A linear stage needs a fixed roof that keeps falling chips and screws off its rails while the carriage passes under and around it. Heights are from the body's underside, y from the centreline, x from mid-length.

- End plates: ledges from x ±200 to ±208, then rims. Ledge top z 73.2, 57.4 mm wide; shoulders falling 7° outward, z 69.4 at y ±39.5; outer sides y ±51.2
- M4 threads in the ledges at x ±203.5, y ±39.5, square to the shoulders
- Carriage below: top z 69 out to y ±28.5, falling to z 64.5 from y ±33
- Carriage wings: inner faces y ±57.5; load plate above at z 79
- A tool laid on the middle, 50 N, must not make it touch the carriage
- Longer versions will follow
- 500 a year, dry workshop

One constant section along the whole length suits extrusion, and the same die serves longer covers, up to about 500 mm if they too must carry 50 N. 6063-T6 takes a thin profile well, and it is anodised after milling and drilling.

The wall is 2 mm. The raised crown, the 7° shoulders and the turned-down lips give a flat roof some depth. Under 50 N at mid-length it sinks about 50 × 400³ / (48 × 69,000 × 1,340) = 0.7 mm. The lips end at z 66, 1.5 mm above the carriage's arms, so it stays clear.

The outside is 107 mm wide, 4 mm inside each wing, and the crown's top at 75.5 mm lies 3.5 mm under the load plate. The length is 415.6 mm, which leaves 0.2 mm to each rim. Four 4.5 mm holes are drilled square to the shoulders so the screw heads sit flat. Fine grooves run along the crown.

The model, in FreeCAD:

```python
"""Cover. Origin: the middle, level with the lips' lower edges."""

import math
import FreeCAD as App
import Part
from FreeCAD import Vector

M4 = 4
CLEAR = {M4: 4.5}
EDGE = 0.4  # broken edges and extruded corners
BASE_L = 400
FLUTE_W, FLUTE_DEPTH = 1, 0.3
COVER_W, COVER_R = 107, 3
COVER_T, SEAM = 2, 0.2  # its wall, and its play at each end
CROWN_W, CROWN_Z, CROWN_STEP, COVER_SLOPE, LIP_Z = 62, 75.5, 3, 7, 66
CROWN_FLUTES = (18, 19.8, 21.6, 23.4)
COVER_SCREW_X, COVER_SCREW_Y = 203.5, 39.5
LEDGE_T = 8
COVER_L = BASE_L + 2 * (LEDGE_T - SEAM)
STEP_R = 2.2  # the cover's lower edges under the crown's steps


def both_sides(half, datum=0):
    """The corners (across, height, radius) of a symmetric outline, from those of its right half; heights count from datum."""
    right = [(y, z - datum, r) for y, z, r in half]
    return right + [(-y, z, r) for y, z, r in reversed(right)]


def section(corners, x=0):
    """A face square to the X axis, at x, through corners (y, z, radius)."""
    points = [Vector(x, y, z) for y, z, _ in corners]
    count = len(points)
    starts, ends, arcs = [], [], []
    for i, (point, (_, _, radius)) in enumerate(zip(points, corners)):
        if not radius:
            starts.append(point)
            ends.append(point)
            arcs.append(None)
            continue
        back = (points[i - 1] - point).normalize()
        ahead = (points[(i + 1) % count] - point).normalize()
        half_angle = back.getAngle(ahead) / 2
        reach = radius / math.tan(half_angle)
        start, end = point + back * reach, point + ahead * reach
        middle = point + (back + ahead).normalize() * (radius / math.sin(half_angle) - radius)
        starts.append(start)
        ends.append(end)
        arcs.append(Part.Arc(start, middle, end).toShape())

    edges = []
    for i in range(count):
        if arcs[i]:
            edges.append(arcs[i])
        edges.append(Part.LineSegment(ends[i], starts[(i + 1) % count]).toShape())
    return Part.Face(Part.Wire(edges))


def flute(u, v, along, into):
    """A fine V-groove in an outline that runs in the direction along."""
    return [(u + k * along[0] * FLUTE_W / 2 + (k == 0) * into[0] * FLUTE_DEPTH,
             v + k * along[1] * FLUTE_W / 2 + (k == 0) * into[1] * FLUTE_DEPTH, 0) for k in (-1, 0, 1)]


def shoulder_z(y, under=0):
    """The height of the cover's sloping shoulder, or of a face that lies so far under it."""
    slope = math.radians(COVER_SLOPE)
    return CROWN_Z - CROWN_STEP - (abs(y) - CROWN_W / 2) * math.tan(slope) - under / math.cos(slope)


def cover_outline():
    lip, crown = COVER_W / 2, CROWN_W / 2
    return both_sides([
        (crown - COVER_T, CROWN_Z - COVER_T, EDGE), (crown - COVER_T, shoulder_z(crown - COVER_T, COVER_T), STEP_R),
        (lip - COVER_T, shoulder_z(lip - COVER_T, COVER_T), COVER_R - COVER_T), (lip - COVER_T, LIP_Z, EDGE), (lip, LIP_Z, EDGE),
        (lip, shoulder_z(lip), COVER_R), (crown, shoulder_z(crown), EDGE), (crown, CROWN_Z, EDGE),
        *[c for y in reversed(CROWN_FLUTES) for c in flute(y, CROWN_Z, (-1, 0), (0, -1))]], LIP_Z)


def cover_screw_place(x, side):
    """Where a cover screw's axis, square to the shoulder, meets the cover's outside."""
    return App.Placement(Vector(x, side * COVER_SCREW_Y, shoulder_z(COVER_SCREW_Y) - LIP_Z),
                         App.Rotation(Vector(1, 0, 0), -side * COVER_SLOPE))


COVER_SCREWS = [(end * COVER_SCREW_X, side) for end in (-1, 1) for side in (-1, 1)]

cover = section(cover_outline(), -COVER_L / 2).extrude(Vector(COVER_L, 0, 0))
hole = Part.makeCylinder(CLEAR[M4] / 2, 3 * COVER_T, Vector(0, 0, -1.5 * COVER_T))
for x, side in COVER_SCREWS:
    cover = cover.cut(hole.transformed(cover_screw_place(x, side).toMatrix()))

result = cover
Part.show(result)
```
